- Links the first segment of a robot thumb to its knuckle joint.
- Datum: the knuckle's axis, X; z points into the first segment.
- Knuckle drum: 13.2 mm across and wide. At +X its output flange ends at x = 6.75. A disc, 11.4 mm across, clamps the fork to it with three M1.2 screws on a 7.6 mm circle and a three-armed key, arms 2 mm wide.
- At −X a bearing cap with an M11 × 0.35 thread closes the joint. A 2.4 mm flat cable leaves there toward +z.
- The next barrel, 18.6 mm across, starts 7.2 mm from the axis and folds to 90°.
- The first segment's barrel has a 16.7 mm bore. It reaches down to z = 7, cut away where the folded barrel comes, and has a notch 8.86 mm wide at +X and at −X, up to z = 10.2, for the fork's tabs. In it a motor plate 14.97 mm across and a board end at z = 12, with sockets 0.9 high. A 4.6 mm cable slot passes its wall at z = 11.55, 121° round from the back (+Y) by way of +X.
- Torque: 1.14 N m peak. Press: 12 N at 56 mm.
- 300 a year, dry.

Thin cheeks, a thread and a bonded plug in one light piece suit 7075-T6, milled from a block and anodised black, with fitted faces masked.

The cheeks are 1.4 mm thick and stand 13.5 mm apart, 0.15 mm clear of the drum on each side. One has a seat 11.5 mm across for the disc, with 0.9 mm left under it for the key. The other is threaded M11, with a 3 mm notch for the cable.

The folded barrel reaches z = 9.3, so the web's underside is at 9.4. Gussets of 1.8 mm tie it to the cheeks.

The plug is 16.67 mm across and 5.2 long. It is hollowed to 15 mm, to pass round the motor plate, which leaves a wall of 0.83 mm. Its floor at z = 10.8 gives the sockets 1.2 mm. With the thumb bent square, 0.67 N m of twist puts about 0.3 MPa on the bond. A 4.6 mm gate in the plug's wall meets the barrel's cable slot, and a 3.6 mm hole in the web passes the other cable.

The part in build123d (millimetres):

```python
"""Thumb fork."""

import functools
import math
from collections import namedtuple
from build123d import *

KNUCKLE = 16
THUMB_TWIST = -31
BEND = (-60, 90)
CURL = (-60, 120)
BOND = 0.03  # play of a seat that takes retaining compound
EDGE = 0.1
Screw = namedtuple("Screw", "d pitch head free")
M1_2 = Screw(1.2, 0.25, 2, 1.3)
M11 = Screw(11, 0.35, 0, 0)
Size = namedtuple("Size", "outside skirt bore turns rotor bevel")  # barrel, the housing's skirt in it, stator, end turns, rotor, and the barrel's chamfer, across and along
SLIM, STOUT = Size(15, 13.8, 13, 11.2, 6.8, (EDGE, EDGE)), Size(18.6, 16.7, 15, 11.9, 8.2, (0.5, 1.2))  # fingers and thumb
DRUM_R = 6.6  # half of the drum's diameter and of its width
CHEEK_R, CHEEK_IN, CHEEK_OUT = 6.9, 6.75, 8.15
DISC_D = 11.4
DISC_SUNK = 0.5
DISC_PLAY = 0.1
DISC_CIRCLE = 7.6
STAR_ARM = 3.3
STAR_W = 2
STAR_R = 1.5
TAIL_W = 3
TAIL_R = 0.5
TAIL_X = 5.2
CABLE_HOLE = 3.6
DIMPLE, DIMPLE_DEEP = 1, 0.5  # fixture holes in the tabs
THUMB_CHEEK = 10.2  # the cut for the disc's seat runs out to this x, past the cheek
Fork = namedtuple("Fork", "size web seat floor top arm gusset")  # heights of the web, the barrel's seat, and the floor and the rim of the plug's hollow
MIDDLE_FORK, THUMB_FORK = Fork(SLIM, 9.5, 10.6, 11.7, 12.75, 3.6, 1.8), Fork(STOUT, 9.4, 10.2, 10.8, 14.6, 4.4, 1.8)
PLUG_WALL, ARCH_BACK = 0.85, -3.6  # the plug is bonded into its barrel; the middle fork's is solid ahead of this line, behind its arch
LANDS_ROOM, LANDS_DEEP = 3.2, 0.5  # an oblong recess on that line, in the middle fork's plug only
TAB_X, TAB_DIMPLE, TAB_TAIL = 7.4, 2, 1.2
SCOOP_PLAY, SCOOP_FROM = 0.06, 7  # the arch makes room for the other barrel when the joint is shut
BROW_Y, BROW_Z = 1.6, 6.9  # a wall behind the middle fork's arch comes down to the drum
OPENING, OPENING_R = ((1.2, 5), (1.2, 7.2), (3.2, 8.5)), 0.8  # the trapezoid in that wall
CHANNEL_W = 4.6
LOW, HIGH = (Align.CENTER, Align.CENTER, Align.MIN), (Align.CENTER, Align.CENTER, Align.MAX)
ACROSS = Rot(0, 90, 0)  # turns a round piece's Z onto the joint's axis


def outline(points, radius=0):
    """A closed polygon, its corners rounded."""
    with BuildSketch() as sketch:
        Polygon(*points, align=None)
        if radius:
            fillet(sketch.vertices(), radius)
    face = sketch.face()
    return face if face.normal_at().Z > 0 else -face


def slot(at, angle, length, width):
    """An oblong that starts round one point."""
    with BuildSketch() as sketch:
        with Locations(Pos(at) * Rot(0, 0, angle) * Pos(length / 2, 0)):
            SlotCenterToCenter(length, width)
    return sketch.face()


def prism(face, y0, y1):
    """An (x, z) outline drawn out from y0 to y1."""
    return Solid.extrude(Plane.XZ.offset(-y0) * face, (0, y1 - y0, 0))


def polar(radius, angle):
    return radius * math.cos(math.radians(angle)), radius * math.sin(math.radians(angle))


def mirrored(points):
    return [*points, *[(-x, y) for x, y in reversed(points)]]


DISC_ANGLES = (0, 120, 240)
DISC_SCREWS = [polar(DISC_CIRCLE / 2, a) for a in DISC_ANGLES]
DISC_X = CHEEK_OUT - DISC_SUNK


def star_drive(play=0):
    with BuildSketch() as sketch:
        add([slot((0, 0), a + 60, STAR_ARM, STAR_W + play) for a in DISC_ANGLES])
        fillet(sketch.vertices().sort_by_distance((0, 0, 0))[:3], STAR_R - play / 2)
    return sketch.face()


@functools.cache
def eyes(reach, turn=0, screw=M11):
    """What is cut from a pair of cheeks: the disc's seat at +X, the cap's thread at -X, and there the tail's notch to that reach."""
    with BuildPart() as part:
        with Locations((0, 0, DISC_X)):
            Cylinder((DISC_D + DISC_PLAY) / 2, THUMB_CHEEK - DISC_X, align=LOW)
        extrude(Plane.XY.offset(DISC_X) * star_drive(), DISC_X - DRUM_R, dir=(0, 0, -1))
        with Locations(*[(x, y, DRUM_R) for x, y in DISC_SCREWS]):
            Cylinder(M1_2.free / 2, DISC_X - DRUM_R, align=LOW)
        with Locations((0, 0, -DRUM_R)):
            Cylinder(screw.d / 2, CHEEK_OUT - DRUM_R, align=HIGH)
        with BuildSketch(Plane.XY.offset(-TAIL_X)):
            RectangleRounded(reach, TAIL_W, TAIL_R, rotation=turn, align=(Align.MAX, Align.CENTER))
        extrude(amount=TAIL_X - CHEEK_OUT)
    return ACROSS * part.part


THUMB_FORK_TURN = 90 - THUMB_TWIST
SCOOPS = {fork: Rot(180 - shut, 0, 0) * Pos(0, 0, SCOOP_FROM) for fork, shut in ((MIDDLE_FORK, CURL[1]), (THUMB_FORK, BEND[1]))}


def scoop(fork):
    """The room that the other barrel takes when the joint is shut."""
    return SCOOPS[fork] * Solid.make_cylinder(fork.size.outside / 2 + SCOOP_PLAY, KNUCKLE)


def opening(top):
    """As (x, z) of the middle fork."""
    with BuildSketch() as sketch:
        add(outline(mirrored([*OPENING, (OPENING[-1][0], top)])))
        fillet(sketch.vertices().filter_by(lambda corner: corner.Y > max(OPENING[-1][1] - EDGE, 0) and corner.Y != MIDDLE_FORK.web), OPENING_R)
    return sketch.face()


def plug_hollow(fork):
    """The thumb's goes round the drive's end plate; the middle fork's takes only the sockets behind the driver board."""
    with BuildSketch() as sketch:
        Circle(fork.size.skirt / 2 - PLUG_WALL)
        if fork == MIDDLE_FORK:
            with Locations((0, ARCH_BACK)):
                Rectangle(fork.size.skirt, fork.size.skirt, align=(Align.CENTER, Align.MAX), mode=Mode.SUBTRACT)
            fillet(sketch.vertices().group_by(Axis.Y)[0], 2)
    return sketch.face()


def lands_room():
    return slot((-LANDS_ROOM / 2, ARCH_BACK), 0, LANDS_ROOM, LANDS_ROOM)


def gate_turn(fork):
    """Where the barrel's wide strip passes the plug's wall, from the fork's back."""
    return -THUMB_FORK_TURN if fork == THUMB_FORK else 0


@functools.cache
def plug_fork(fork):
    """The fork of a middle segment or of the thumb's first: tabs and a hollow plug that the barrel sits on."""
    tab, hollow = TAB_X + (fork.size.outside - SLIM.outside) / 2, fork.top - fork.floor
    with BuildPart() as part:
        with BuildSketch(Plane.YZ):
            Circle(CHEEK_R)
            Rectangle(2 * fork.arm, fork.seat, align=(Align.CENTER, Align.MIN))
        extrude(amount=CHEEK_OUT, both=True)
        front = [(min(tab, CHEEK_OUT), fork.seat), (CHEEK_OUT, CHEEK_R + 0.5), (CHEEK_OUT, -CHEEK_R), (CHEEK_IN, -CHEEK_R), (CHEEK_IN, fork.web - fork.gusset), (CHEEK_IN - fork.gusset, fork.web)]
        extrude(Plane.XZ * outline(mirrored(front)), CHEEK_R + 1, both=True, mode=Mode.INTERSECT)
        with Locations((0, 0, fork.web)):
            Cylinder((fork.size.skirt - BOND) / 2, fork.top - fork.web, align=LOW)
        if fork == MIDDLE_FORK:
            brow = outline(mirrored([(CHEEK_IN, BROW_Z), (CHEEK_IN, fork.web)])) - opening(fork.web)
            add([prism(half, BROW_Y, fork.arm) for half in brow.faces()])
            add(scoop(fork), mode=Mode.SUBTRACT)
            extrude(Plane.XY.offset(fork.top) * lands_room(), -LANDS_DEEP, mode=Mode.SUBTRACT)
        extrude(Plane.XY.offset(fork.floor) * plug_hollow(fork), hollow, mode=Mode.SUBTRACT)
        with Locations(Pos(0, 0, fork.top) * Rot(0, 0, gate_turn(fork))):
            Cylinder(CABLE_HOLE / 2, fork.top - fork.web, align=HIGH, mode=Mode.SUBTRACT)
            Box(CHANNEL_W, fork.size.bore, hollow, align=(Align.CENTER, Align.MIN, Align.MAX), mode=Mode.SUBTRACT)
        add(eyes(fork.web - TAB_TAIL), mode=Mode.SUBTRACT)
        with Locations(*[Pos(way * CHEEK_OUT, y, fork.web - 0.6) * ACROSS for y in (-TAB_DIMPLE, TAB_DIMPLE) for way in (-1, 1)]):
            Cylinder(DIMPLE / 2, 3 * DIMPLE_DEEP, mode=Mode.SUBTRACT)
    return part.part


result = plug_fork(THUMB_FORK)
```
